Design the piece that closes the rear of a strapping tool's gearbox, carries the input shaft's bearings and fixes the gearbox to the motor plate. Measure from its inner face.
- The gear housing has a 48 mm bore, 10 mm deep, and ends flush with the motor plate's face. Four radial 5 mm dowels pin it at 5 mm, at 0°, 90°, 180° and 270°, and reach in to radius 15.
- The motor plate, 8 mm thick, has a 24 mm hole on the axis.
- Four M5 screws come through the plate at radius 19, at 45°, 135°, 225° and 315°, and enter 9 mm.
- Two ball bearings, 10 x 19 x 5 mm, lie at 5 to 15 mm, fitted from inside and stopped toward the outside.
- The shaft has a 12 mm collar before the bearings.
- A side force of about 3.4 kN passes from housing to plate.
- Yearly number: 1,000.

Three things must share one axis here: the housing, the bearings and the plate. I turn them on one piece of 7075-T6. The loads are modest, so steel would only add weight to a tool held in the hand.

A spigot of 48.05 mm presses into the housing. A pilot of 23.98 mm, 6 mm long, centres the lid in the plate and takes the side force, so the screws needn't. The bearing seat, 18.99 mm, runs 15 mm deep from the inner face, partly inside the pilot, which saves length. A lip with a 17 mm hole, 1 mm thick, stops the outer rings.

The M5 threads go through the full 10 mm of the spigot, twice their diameter, as aluminium deserves. They stand at 45° to the dowel holes, so the two sets don't meet. The dowel holes are reamed to 4.98 mm and grip the pins.

The model, in OpenSCAD:

```openscad
// Gearbox lid.

$fn = 96;
eps = 0.01;

TIGHT = 0.025;
PRESS = 0.02;
GEARBOX_D = 54;
SPIGOT_D = 48;
SPIGOT_L = 10;
LID_PILOT = [24, 6];
LID_BEARING = [10, 19, 5];  // 6800
LID_SEAT = SPIGOT_L + LID_PILOT[1] - 1;
GEARBOX_DOWEL = [5, 12];

// A stepped round along z, with a chamfer at each end.
module turned(steps, edge) {
    points = [
        for (i = 0, z = 0; i < len(steps); z = z + steps[i][1], i = i + 1)
            each [[steps[i][0] / 2, z], [steps[i][0] / 2, z + steps[i][1]]]
    ];
    last = len(points) - 1;
    a = points[0][0];
    b = points[last][0];
    z = points[last][1];

    rotate_extrude()
        polygon([
            [0, 0],
            [a - edge, 0],
            [a, edge],
            for (i = [1 : last - 1]) points[i],
            [b, z - edge],
            [b - edge, z],
            [0, z]
        ]);
}

// Four radial holes, for the dowels that pin the gear housing to a spigot.
module dowel_holes(z, d) {
    depth = GEARBOX_DOWEL[1] + 0.7;
    for (angle = [0, 90, 180, 270])
        rotate([0, 0, angle])
            translate([GEARBOX_D / 2 - depth, 0, z])
                rotate([0, 90, 0])
                    cylinder(d = d, h = depth);
}

LID_STEPS = [[SPIGOT_D + 2 * TIGHT, SPIGOT_L], [LID_PILOT[0] - PRESS, LID_PILOT[1]]];

difference() {
    turned(LID_STEPS, edge = 0.5);

    translate([0, 0, -eps])
        cylinder(d = LID_BEARING[1] - PRESS / 2, h = LID_SEAT + eps);

    translate([0, 0, -eps])
        cylinder(d = LID_BEARING[1] - 2, h = LID_SEAT + 1 + 2 * eps);

    for (angle = [45 : 90 : 315])
        rotate([0, 0, angle])
            translate([19, 0, -eps])
                cylinder(d = 5, h = SPIGOT_L + 2 * eps);

    dowel_holes(SPIGOT_L / 2, GEARBOX_DOWEL[0] - PRESS);
}
```
